- **Job:** the body half of a case hinge, which also guides and stops the lid's wire strut.
- **Datum:** pin axis, 3.5 mm off the case wall; x from mid-width.
- **Pin:** 4.8 mm, inserted last, then held endways by its groove, 3.9 mm across and 2.3 mm wide, at x = 4.75.
- **Lid leaf's knuckles:** 7 mm across, at x = −9.25 to −0.25 and 9.75 to 19.
- **Strut:** a closed loop of 3.8 mm wire, 40.9 mm between legs. Its crossbar's centre runs 2.9 mm off the wall, from 17.6 to 34.6 mm from the axis. It must stop there, captive.
- **Stop load:** 93 N away from the pin, 74 N into the wall.
- **Rivets:** 4.8 mm, heads 10.1 mm, in pairs 21 mm apart.
- **Room:** 55 mm along the wall, 9 mm high.
- **Shop limit:** inside bends at least half the thickness.
- Rain, knocks, black hardware; 100,000 a year.

The crossbar needs a track below it and a roof above, and the loop can't be threaded in. One strip of 1.0 mm DC01 steel, folded double round the pin, gives both. It is stamped and folded to an open U, zinc plated, pressed shut over the crossbar and electrocoated black.

The upper layer forms a channel from 15.6 to 36.5 mm. Its outer wall is the stop. The inner wall is as close as a rivet allows: 4.0 mm to the end of the neck, 10.1 for the head, 1.5 for bend and wall. 

Two knuckles, 9.25 and 9.0 mm long, leave 0.5 mm gaps to their neighbours. Their 5.0 mm eyes let the pin slip in. A stake struck from the back raises a 0.55 mm lug into the groove; a press fit would open the fold.

Four 5.2 mm holes pass through both layers, on both sides of the channel, so the rivets clamp it down.

The model, in CadQuery:

```python
"""Slide leaf."""

import math
import cadquery as cq

SHEET = 1.0
WIDTH = 38.0
CORNER_R = 3.0
BEND_R = 0.8  # inside, at a channel's outer wall
TIGHT_R = 0.5  # inside, at its inner wall and at the neck below the eye: the least that the sheet bears
SEAM = 0.1  # between the two layers; the case's rivets draw it shut
EYE_D = 5.0  # inside the knuckles
AXIS_Z = SHEET + EYE_D / 2
NECK_END = AXIS_Z + TIGHT_R
KNUCKLE_PITCH = WIDTH / 4
KNUCKLE_GAP = 0.5
NOTCH_R = 0.5
HOLE_D = 5.2  # for 4.8 (3/16 inch) blind rivets, ISO 15979, with 0.4 for the two layers to line up
HOLE_PITCH = 21.0
RIVET_HEAD = 10.1
INNER_ROW = NECK_END + RIVET_HEAD / 2

SLIDE = dict(
    length=50.0,
    notch=NECK_END,  # where it ends beside the other leaf's knuckles
    rows=(INNER_ROW, 43.5),  # of rivet holes
    inner_wall=NECK_END + RIVET_HEAD + TIGHT_R + SHEET,  # inside faces of the channel
    outer_wall=36.5,
    height=7.5,  # over the channel
)
STAKE_X = KNUCKLE_PITCH / 2
STAKE_D = 1.8  # at its root
STAKE_TIP_D = 1.2
GROOVE_D = 3.9
STAKE_HEIGHT = (EYE_D - GROOVE_D) / 2


def make_leaf(length, notch, rows, inner_wall, outer_wall, height):
    """One strip: back layer, eye, upper layer with its channel. The pin's axis is X, and the leaf points to -Y."""
    eye = EYE_D / 2
    seam = -eye + SEAM  # underside of the upper layer
    upper = seam + SHEET
    roof = -AXIS_Z + height
    tight, bend = TIGHT_R + SHEET, BEND_R + SHEET  # outside radii
    diagonal = math.sqrt(0.5)

    strip = (
        cq.Workplane("YZ")
        .moveTo(-length, -AXIS_Z)
        .lineTo(0, -AXIS_Z)
        .threePointArc((AXIS_Z * diagonal, AXIS_Z * diagonal), (-AXIS_Z, 0))
        .lineTo(-AXIS_Z, upper + TIGHT_R)
        .tangentArcPoint((-TIGHT_R, -TIGHT_R))
        .lineTo(-inner_wall + SHEET + TIGHT_R, upper)
        .tangentArcPoint((-TIGHT_R, TIGHT_R))
        .lineTo(-inner_wall + SHEET, roof - tight)
        .tangentArcPoint((-tight, tight))
        .lineTo(-outer_wall - SHEET + bend, roof)
        .tangentArcPoint((-bend, -bend))
        .lineTo(-outer_wall - SHEET, upper + BEND_R)
        .tangentArcPoint((-BEND_R, -BEND_R))
        .lineTo(-length, upper)
        .lineTo(-length, seam)
        .lineTo(-outer_wall - bend, seam)
        .tangentArcPoint((bend, bend))
        .lineTo(-outer_wall, roof - SHEET - BEND_R)
        .tangentArcPoint((BEND_R, BEND_R))
        .lineTo(-inner_wall - TIGHT_R, roof - SHEET)
        .tangentArcPoint((TIGHT_R, -TIGHT_R))
        .lineTo(-inner_wall, seam + tight)
        .tangentArcPoint((tight, -tight))
        .lineTo(-eye - tight, seam)
        .tangentArcPoint((tight, tight))
        .lineTo(-eye, 0)
        .threePointArc((eye * diagonal, eye * diagonal), (0, -eye))
        .lineTo(-length, -eye)
        .close()
        .extrude(WIDTH / 2, both=True)
    )

    # outline, with two knuckles and the rivet holes
    notches = (
        cq.Workplane("XY")
        .pushPoints([(-KNUCKLE_PITCH / 2, -notch), (3 * KNUCKLE_PITCH / 2, -notch)])
        .box(KNUCKLE_PITCH + KNUCKLE_GAP, length, 2 * height, centered=(True, False, True))
    )
    holes = (
        cq.Workplane("XY")
        .pushPoints([(x, -row) for row in rows for x in (-HOLE_PITCH / 2, HOLE_PITCH / 2)])
        .circle(HOLE_D / 2)
        .extrude(height, both=True)
    )
    outline = (
        cq.Workplane("XY")
        .box(WIDTH, length + AXIS_Z + SHEET, 2 * height, centered=(True, False, True))
        .translate((0, -length, 0))
        .edges("|Z and <Y")
        .fillet(CORNER_R)
        .cut(notches)
        .edges("|Z")
        .filter(lambda e: abs(e.Center().y + notch) < 0.01)
        .fillet(NOTCH_R)
        .cut(holes)
    )
    return strip.intersect(outline)


# the stake's lug in the eye, and its pit in the back
stake = cq.Workplane(obj=cq.Solid.makeCone(STAKE_D / 2, STAKE_TIP_D / 2, STAKE_HEIGHT))

result = (
    make_leaf(**SLIDE)
    .union(stake.translate((STAKE_X, 0, SHEET - AXIS_Z)))
    .cut(stake.translate((STAKE_X, 0, -AXIS_Z)))
)
```
